Two 6 mm air tubes run side by side along a robot's moving arm and must be held at two places on its lower link, which is 20 mm high and 8 mm thick, so 120 holders are needed a year. Measured from the middle of the link's height and from its inner face, each place has an M3 thread in the underside, at the middle of the thickness; a second link moves in the same plane as this one and comes down to 15 mm above the middle, while the space on the inner side is free for at least 12 mm. The tubes have to go in and out without tools, and the arm works in dust.

The second link decides the shape: above 15 mm nothing may stand in the links' plane. The clip therefore hooks under the link with a 3 mm foot, lies against its inner face, and steps 2.5 mm away from that face before it rises to 19 mm.

The upper part is 8 mm thick and holds the tubes at heights of 7 and 14.5 mm. Each lies in a 6.1 mm round seat with a 4.8 mm mouth on the inner side, so a 6 mm tube snaps in and stays. The walls round the seats are about 1.4 mm, thin enough to give.

An 18 mm length guides the tubes straight. One M3 screw goes up through the foot, and the clip's back against the link keeps it from turning.

PA12 printed from powder bends without cracking and needs no mould. It is printed on end, so that the jaws bend along the layers and not across them.

CAD program (FreeCAD, mm):

```python
"""Tube clip. Origin on the link's inner face, at the middle of its height; x runs along the link, y up and z away from that face. It hooks under the link, and above it stands off the second link's way; the tubes snap in."""

import FreeCAD as App
import Part
from FreeCAD import Vector

CLEAR = {2: 2.4, 3: 3.4, 4: 4.5, 5: 5.5, 6: 6.6}
LINK_H = 20
LINK_T = 8
CLIP_W = 18
CLIP_TOP = 19
CLIP_TUBES = (7, 14.5)
CLIP_GAP = 2.5
CLIP_BODY = 8
CLIP_FOOT = 3
TUBE_D = 6
CLIP_Z, CLIP_SCREW = CLIP_GAP + CLIP_BODY - TUBE_D / 2 - 0.5, Vector(0, -LINK_H / 2 - CLIP_FOOT, -LINK_T / 2)

edge, face = LINK_H / 2, CLIP_GAP + CLIP_BODY
profile = [(-edge - CLIP_FOOT, -LINK_T), (-edge, -LINK_T), (-edge, 0), (edge - CLIP_GAP - 1, 0), (edge - 1, CLIP_GAP), (CLIP_TOP, CLIP_GAP), (CLIP_TOP, face),
           (CLIP_FOOT, face), (0, CLIP_FOOT + 1), (-edge - CLIP_FOOT, CLIP_FOOT + 1)]
points = [Vector(-CLIP_W / 2, y, z) for y, z in profile]
clip = Part.Face(Part.makePolygon(points + points[:1])).extrude(Vector(CLIP_W, 0, 0))

for y in CLIP_TUBES:
    clip = clip.cut(Part.makeCylinder(TUBE_D / 2 + 0.05, CLIP_W, Vector(-CLIP_W / 2, y, CLIP_Z), Vector(1, 0, 0)))
    clip = clip.cut(Part.makeBox(CLIP_W, 0.8 * TUBE_D, TUBE_D, Vector(-CLIP_W / 2, y - 0.4 * TUBE_D, CLIP_Z)))

clip = clip.cut(Part.makeCylinder(CLEAR[3] / 2, CLIP_FOOT, CLIP_SCREW, Vector(0, 1, 0)))

result = clip.removeSplitter()
Part.show(result)
```
